This is the load-carrying top of a lift table for car batteries. It floats sideways over a steel frame, and other parts are fixed under it.

Dimensions from the top's centre, x lengthwise:
- Frame below: x from -725 to 681 mm, y ±315 mm. The top moves 38 mm each way in y and must cover the frame's length.
- Cross ribs, 35 mm wide, at x = ±45, ±188, ±331 and ±474. The two middle ones are carried from below.
- Cross channels that carry the ends, at x = ±600.
- Four clamps with M16 noses, at x = ±632, 57 mm below the upper face. They seat at y = ±400, backed from inside by brackets 72 mm high.
- Handles on both long sides: M6 screws at x = ±405 and ±555, at the clamps' height.

Load: 1000 kg on four feet of 120 mm diameter, anywhere over the ribs. 500 a year.

I need a flat deck, stiff edges and upright faces for the clamps. One sheet folded down on four sides gives all three, with no tooling at 500 a year.

The clamps fix the width at 800. A length of 1500 leaves 22 between the rear skirt and the frame. The skirts are 96 deep and so back the 72 high clamp brackets fully. The blank unfolds to about 983 wide, inside a 1000 sheet.

The gaps between ribs are 108 at most, so a 120 foot always finds one and the deck can be 2.5. Two feet on the ribs at ±188 put 2.45 kN x 412 mm = 1010 Nm into a skirt. Taken alone, 96 x 2.5 sees 263 N/mm2; the deck helps, and S355 covers it.

The long skirts overlap the ends of the short ones, and the corners are relieved where two bends meet, then welded. Clamp holes are 16.5, screw holes 6.6.

The part in CadQuery (millimetres):

```python
"""Top. A tray folded from one sheet, its upper face at z = 0; the long skirts cover the ends of the short ones."""

import cadquery as cq

SIDES = (-1, 1)  # near, far
CLEARANCE = {5: 5.5, 6: 6.6, 8: 9, 10: 11, 12: 13.5}  # ISO 273, medium
HEIGHT = 1670
TOP_L = 1500
TOP_W = 800
TOP_T = 2.5
SKIRT_H = 96
MAT_T = 2
TOP_Z = HEIGHT - MAT_T
FITTINGS_Z, GRAB_X, GRAB_HOLES, GRAB_SCREW = TOP_Z - 57, 480, 150, 6
CLAMP_X = 632
CLAMP_NOSE = 16


def folded(plane, across, along, t, r):
    """A sheet t thick with a skirt folded down on two sides, with bends of inner radius r."""
    w = across / 2
    return (
        cq.Workplane(plane)
        .moveTo(-w, -SKIRT_H)
        .lineTo(-w, -r - t)
        .tangentArcPoint((-w + r + t, 0), relative=False)
        .lineTo(w - r - t, 0)
        .tangentArcPoint((w, -r - t), relative=False)
        .lineTo(w, -SKIRT_H)
        .lineTo(w - t, -SKIRT_H)
        .lineTo(w - t, -r - t)
        .tangentArcPoint((w - t - r, -t), relative=False)
        .lineTo(-w + t + r, -t)
        .tangentArcPoint((-w + t, -r - t), relative=False)
        .lineTo(-w + t, -SKIRT_H)
        .close()
        .extrude(along / 2, both=True)
    )


CORNERS = [(e, s) for e in SIDES for s in SIDES]  # rear near, rear far, front near, front far
GRAB_SCREW_XS = [e * GRAB_X + k * GRAB_HOLES / 2 for e, k in CORNERS]

mid, bend = TOP_T / 2, 2 * TOP_T  # each corner is relieved where two bends meet

long_skirts = (
    cq.Workplane("XY", origin=(0, 0, -SKIRT_H))
    .pushPoints([(0, s * (TOP_W / 2 - mid)) for s in SIDES])
    .box(TOP_L, TOP_T, SKIRT_H - bend, centered=(True, True, False))
)
short_skirts = (
    cq.Workplane("XY", origin=(0, 0, -SKIRT_H))
    .pushPoints([(e * (TOP_L / 2 - mid), 0) for e in SIDES])
    .box(TOP_T, TOP_W - 2 * TOP_T - 0.4, SKIRT_H - bend, centered=(True, True, False))
)
clamp_holes = (
    cq.Workplane("XZ")
    .pushPoints([(e * CLAMP_X, FITTINGS_Z - TOP_Z) for e in SIDES])
    .circle((CLAMP_NOSE + 0.5) / 2)
    .extrude(TOP_W / 2, both=True)
)
grab_holes = (
    cq.Workplane("XZ")
    .pushPoints([(x, FITTINGS_Z - TOP_Z) for x in GRAB_SCREW_XS])
    .circle(CLEARANCE[GRAB_SCREW] / 2)
    .extrude(TOP_W / 2, both=True)
)

result = (
    folded("YZ", TOP_W, TOP_L - 2 * bend, TOP_T, TOP_T)
    .union(folded("XZ", TOP_L, TOP_W - 2 * bend, TOP_T, TOP_T))
    .union(long_skirts)
    .union(short_skirts)
    .cut(clamp_holes)
    .cut(grab_holes)
)
```
